The hinged hook of a model railway coupler. Datum: hinge axis at coupler mid-height; y forward, x toward the hook's side; bearings from y toward x; mm.

- The head is 3.3 high, with a slot 1.5 high and 1.25 in radius round the hinge. The slot is open to the front from x −1.3 to 2.7.
- Its notch, of radius 1.4, stops the hook at bearings 43° (shut) and 90° (open). Travel: at least 25°.
- A 0.8 trip pin, knurled where the hook grips it, must turn with the hook. Its 1.1 head seats 0.65 above mid-height.
- A closing coil, 1 across and 2.8 long, runs along y at x 2.7 from a seat at y −1.6.
- The same coupler faces it, turned half round, its hinge 6.8 ahead when pulled. The two must latch when pushed together.
- A fixed arm lies between x −1.8 and −3.1, up to y 2.85. Its inner face slopes from x −1.8, y 1.5 to x −2.95, y 2.85.
- A fixed horn stands inside the hook. Its side runs from x 1.36, y 1.46 to x 1.25, y 2.4, and its top is at y 2.5.
- Pull 2 N along the hinge line.
- 40,000 a year.

Two of these hooks must slide past each other and then hold, so the material is acetal: slippery, tough and easily moulded.

The nose slopes at about 30°, so a push turns both hooks aside. Each hook reaches 0.9 mm past the centre line, for 1.8 mm of overlap, and ends in a 0.3 mm lip.

The pull runs through the hinge and does not turn the hook. It does bend the arm, which is 0.66 mm wide and 3.3 mm high: 2 N × 1.8 mm plus direct tension gives about 16 MPa, well within acetal's strength.

A heel from 43° to 60° meets the notch's ends and leaves 30° of travel. The tang is 1.3 mm thick, with 0.2 mm of play in the slot. Its 0.79 mm hole grips the pin.

A lug at y 1.2 with a small cone-shaped peg seats the coil at its fitted length.

The model, in FreeCAD:

```python
"""Knuckle."""

import FreeCAD as App
import Part
from FreeCAD import Vector
from math import cos, radians, sin

KNURL_GRIP = 0.01  # of the tang on the pin's plain diameter; the pin's knurl, which holds it, is not drawn
HEAD_H = 3.3
TANG_T = 1.3
TANG_R = 1.1
HEEL_SHUT = 43
HEEL_BACK = 60
HEEL_R = 1.6
HOOK = [(2.15, 3), (1.2, 5.05), (-0.3, 4.2), (-0.9, 3.55), (-0.9, 3.25), (-0.6, 3.25), (-0.45, 3.55), (0.85, 3.55), (1.45, 2.8)]  # reach and lip
COIL_L = 2.8
COIL_X = 2.7
COIL_Y = -1.6
SEAT_H = 1.2
PIN_D = 0.8


def polar(r, bearing):
    """A point in plan; the bearing turns from +y toward +x."""
    return r * sin(radians(bearing)), r * cos(radians(bearing))


def prism(points, vector):
    """The closed polygon through the points, extruded along the vector."""
    return Part.Face(Part.makePolygon(points + points[:1])).extrude(vector)


seat = COIL_Y + COIL_L

# Hook with a round nose, a sloping face and a retaining lip
outline = [polar(HEEL_R, HEEL_SHUT), polar(HEEL_R, HEEL_BACK), polar(2.4, HEEL_BACK), *HOOK, polar(2.1, HEEL_SHUT)]
hook = prism([Vector(x, y, -HEAD_H / 2) for x, y in outline], Vector(0, 0, HEAD_H))
corners = []
for edge in hook.Edges:
    c = edge.CenterOfMass
    if abs(c.z) < 0.01 and c.x > -0.4 and c.y > 2.5:  # upright edges only
        corners.append(edge)
knuckle = hook.makeFillet(0.5, corners)

# Tang, tight on the trip pin's knurl
arm_outline = [polar(0.6, HEEL_BACK + 60), polar(2.2, HEEL_BACK), polar(2.2, HEEL_SHUT - 8), (0, 0.6)]
arm = prism([Vector(x, y, -TANG_T / 2) for x, y in arm_outline], Vector(0, 0, TANG_T))
bore = Part.makeCylinder((PIN_D - KNURL_GRIP) / 2, 2 * TANG_T, Vector(0, 0, -TANG_T))
tang = Part.makeCylinder(TANG_R, TANG_T, Vector(0, 0, -TANG_T / 2)).fuse(arm).cut(bore)
knuckle = knuckle.fuse(tang)

# Pointed lug and peg that seat the knuckle spring
lug_outline = [(1.8, -SEAT_H / 2), (COIL_X, -SEAT_H / 2), (COIL_X + 0.7, -0.15), (COIL_X + 0.7, 0.15), (COIL_X, SEAT_H / 2), (1.8, SEAT_H / 2)]
lug = prism([Vector(x, seat, z) for x, z in lug_outline], Vector(0, 0.8, 0))
peg = Part.makeCone(0.2, 0.35, 0.45, Vector(COIL_X, seat - 0.45, 0), Vector(0, 1, 0))
knuckle = knuckle.fuse(lug).fuse(peg)

result = knuckle.removeSplitter()
Part.show(result)
```
